At the end of a robot arm, this part connects the last joint to an exchangeable hand and fixes the hand's electrical socket between them. All heights count from the joint's output face: the joint has a 22 mm pilot 3 mm proud, six M3 threads on a 35 mm circle, the first at 30°, and on the same circle a 3 mm dowel 4 mm proud at 180°; the socket has a 19.8 mm nose and a 21.6 mm collar whose top must be held down at 6.2 mm, with a 2.9 mm lug at 0° reaching 13.5 mm out; the hand's 67 mm spigot enters 8 mm from the tool face at 21 mm, with a 3 mm pin at 24 mm radius and 0°, and takes M4 dog points at 0° and 180° and M4 screws at 82°, 98°, 262° and 278°, all at 16.5 mm. It carries 7 kg and 45 N m of twist, and 300 are wanted a year.

A hand must go on by feel, line up once and be screwed from the sides, since its own body covers the front. That makes a cup, turned from 6061-T6, then milled, cross-drilled and tumbled.

It is 76 mm outside, so the rim round the 67 mm spigot is 4.5 mm thick. That is enough for the M4 threads of the two dog points. The four side screws pass through clearance holes into the hand. If they alone took the twist, each would carry 45 / (4 × 0.0335) = 336 N.

Below the rim the wall slopes in to a 53 mm floor, which leaves metal under the spigot and still holds the pin hole. The M3 heads sink 3.5 mm into the floor.

The middle hole is 20 mm at the floor and 22 mm below, so its step presses on the socket's collar. A 3 mm slot holds the lug in line with the pin.

The part in FreeCAD (millimetres):

```python
"""Tool cup."""

import math
import FreeCAD as App
import Part
from FreeCAD import Vector

HAND = 180
J7_FACE = 159
THREAD = {3: dict(clear=3.4, sink=6), 4: dict(clear=4.5)}
SNUG = 0.02
LEAD = 0.5
SMALL = dict(hub=3, hubs=6, hub_pcd=35, dowel=3)
TUBE_HEAD = 22
TUBE_PROUD = 3
DOWEL_L = 8
CUP_D, CUP_MOUTH, CUP_FLOOR_D, CUP_DEPTH, CUP_LIP, CUP_HOLE, CUP_SET_AT, CUP_EDGE = 76, 67, 53, 13, 8, 20, 4.5, 1.2
CUP_SET_ANGLES, CUP_SIDE_ANGLES = (0, 180), (82, 98, 262, 278)
CUP_PIN, CUP_PIN_R, CUP_PIN_DEPTH = 3, 24, 4  # how deep the pin may reach into its hole, which is drilled 1 deeper
TOOL_SOCKET = dict(collar=2, lug_w=3, lug_r=12, squeezed=1.2)  # its lug lies in a slot that points to the pin hole
SOCKET_SEAT = TUBE_PROUD + TOOL_SOCKET["squeezed"] + TOOL_SOCKET["collar"]


def polar(r, angle):
    return r * math.cos(math.radians(angle)), r * math.sin(math.radians(angle))


def circle_of(pcd, count, start=None):
    """Places on a bolt circle; unless told otherwise they straddle the x axis."""
    return [polar(pcd / 2, (180 / count if start is None else start) + k * 360 / count) for k in range(count)]


def rod(d, start, way, length):
    return Part.makeCylinder(d / 2, length, Vector(*start), Vector(*way))


def drill(piece, d, z, depth, places, way=-1):
    """Holes along z in the piece."""
    return piece.cut([rod(d, (x, y, z), (0, 0, way), depth) for x, y in places])


def broken(corners):
    """An outline (r, z) in which each corner that has a third number is chamfered by it."""
    points = []
    for before, corner, after in zip(corners[-1:] + corners, corners, corners[1:] + corners[:1]):
        if len(corner) == 2:
            points.append(corner)
            continue
        for other in (before, after):
            share = corner[2] / math.dist(corner[:2], other[:2])
            points.append((corner[0] + (other[0] - corner[0]) * share, corner[1] + (other[1] - corner[1]) * share))
    return points


def turn(corners):
    """Revolves an outline (r, z) about z."""
    points = [Vector(r, 0, z) for r, z in broken(corners)]
    outline = Part.Face(Part.makePolygon(points + points[:1]))
    return outline.revolve(Vector(0, 0, 0), Vector(0, 0, 1), 360)


def dowel_at(s, clock=0):
    return polar(s["hub_pcd"] / 2, 180 + clock)


def lug_sketch(width):
    """The tool socket's lug, or its slot in the cup."""
    r = width / 2
    x1, x2 = TOOL_SOCKET["lug_r"] - 4, TOOL_SOCKET["lug_r"]
    return Part.Face(Part.Wire([
        Part.LineSegment(Vector(x1, -r, 0), Vector(x2, -r, 0)).toShape(),
        Part.Arc(Vector(x2, -r, 0), Vector(x2 + r, 0, 0), Vector(x2, r, 0)).toShape(),
        Part.LineSegment(Vector(x2, r, 0), Vector(x1, r, 0)).toShape(),
        Part.Arc(Vector(x1, r, 0), Vector(x1 - r, 0, 0), Vector(x1, -r, 0)).toShape(),
    ]))


CUP_L = HAND - J7_FACE


def cup_outline():
    floor = CUP_L - CUP_DEPTH
    return [(TUBE_HEAD / 2, 0, LEAD), (CUP_D / 2, 0, LEAD), (CUP_D / 2, CUP_L, CUP_EDGE), (CUP_MOUTH / 2, CUP_L, LEAD), (CUP_MOUTH / 2, CUP_L - CUP_LIP), (CUP_FLOOR_D / 2, floor),
            (CUP_HOLE / 2, floor, 0.3), (CUP_HOLE / 2, SOCKET_SEAT), (TUBE_HEAD / 2, SOCKET_SEAT)]


s, floor = SMALL, CUP_L - CUP_DEPTH
cup = turn(cup_outline())
cup = drill(cup, THREAD[s["hub"]]["clear"], floor, floor, circle_of(s["hub_pcd"], s["hubs"]))
cup = drill(cup, THREAD[s["hub"]]["sink"], floor, s["hub"] + 0.5, circle_of(s["hub_pcd"], s["hubs"]))
cup = drill(cup, s["dowel"] + SNUG, 0, DOWEL_L / 2 + 1.5, [dowel_at(s)], 1)
cup = drill(cup, CUP_PIN, floor, CUP_PIN_DEPTH + 1, [(CUP_PIN_R, 0)])
cup = cup.cut(lug_sketch(TOOL_SOCKET["lug_w"]).extrude(Vector(0, 0, SOCKET_SEAT)))
for d, angles in ((4, CUP_SET_ANGLES), (THREAD[4]["clear"], CUP_SIDE_ANGLES)):
    cup = cup.cut([rod(d, (*polar(CUP_D / 2 + 1, a), CUP_L - CUP_SET_AT), (*polar(-1, a), 0), 7) for a in angles])

result = cup.removeSplitter()
Part.show(result)
```
